Job: tie the two sides of a driving simulator's moving frame together. The sides are parallel 50 mm round tubes with their axes 480 mm apart, and your part is welded between them, axis to axis. Five go into each frame, 1,000 a year.

The worst-placed one is under the seat. There it takes 4 kN downward, half of it 62 mm in from each side tube's axis. Measured from the left tube's axis, cable clips are screwed to its underside at 141.5, 224.5 and 307.5 mm with 4.8 mm tapping screws. The frame is powder coated in an oven after welding. Keep stress under 60% of the material's yield strength.

The load case is simple: 2 kN at 62 mm from each end gives 124 N m. A 50 x 2 mild steel tube has a section modulus of 3,480 mm³, so it sees 36 MPa. The clips' holes are in the lower wall, which this moment stretches, and a small hole about triples the stress there, to some 107 MPa. The limit is 60% of 235 MPa, or 141 MPa, so it holds. The two side tubes are alike, so one hole saw, cutting 50.1 mm, does both ends.

The tube is sawn to 462 mm, 9 mm short of each side tube's axis, then notched. That leaves lips about 1.6 mm thick, which take a weld; full-length lips would run out to an edge.

Three 4.1 mm holes go through the lower wall for the clips' tapping screws. All five tubes get all three holes, though not every tube carries three clips, so there is one part to saw and stock. The holes also vent the tube in the oven, because the clips go on later and the end welds would otherwise seal it.

The model, in CadQuery:

```python
"""Cross tube. It lies along X, with x = 0 on the left side tube's axis; Y is up, so the clips' holes are in the wall at -Y."""

import cadquery as cq

TUBE_D = 50
FRAME_WALL = 2
TUBE_R = TUBE_D / 2
COPE_D, COPE_LIP = TUBE_D + 0.1, 9  # fish-mouths, and how far their lips stop short of the side tube's axis
PILOT_D = 4.1  # for 4.8 tapping screws; also the vent of a welded tube
SIDE_X = 240
CLIP_XS = (-83, 0, 83)
CLIP_REACH = 15.5

span = 2 * SIDE_X
start, end = COPE_LIP, span - COPE_LIP

tube = (
    cq.Workplane("YZ", origin=(start, 0, 0))
    .circle(TUBE_R)
    .circle(TUBE_R - FRAME_WALL)
    .extrude(end - start)
)
copes = (
    cq.Workplane("XY")
    .pushPoints([(0, 0), (span, 0)])
    .circle(COPE_D / 2)
    .extrude(TUBE_D, both=True)
)
holes = (
    cq.Workplane("XZ", origin=(0, -TUBE_R, 0))
    .pushPoints([(SIDE_X + x - CLIP_REACH, 0) for x in CLIP_XS])
    .circle(PILOT_D / 2)
    .extrude(-TUBE_R)
)

result = tube.cut(copes).cut(holes)
```
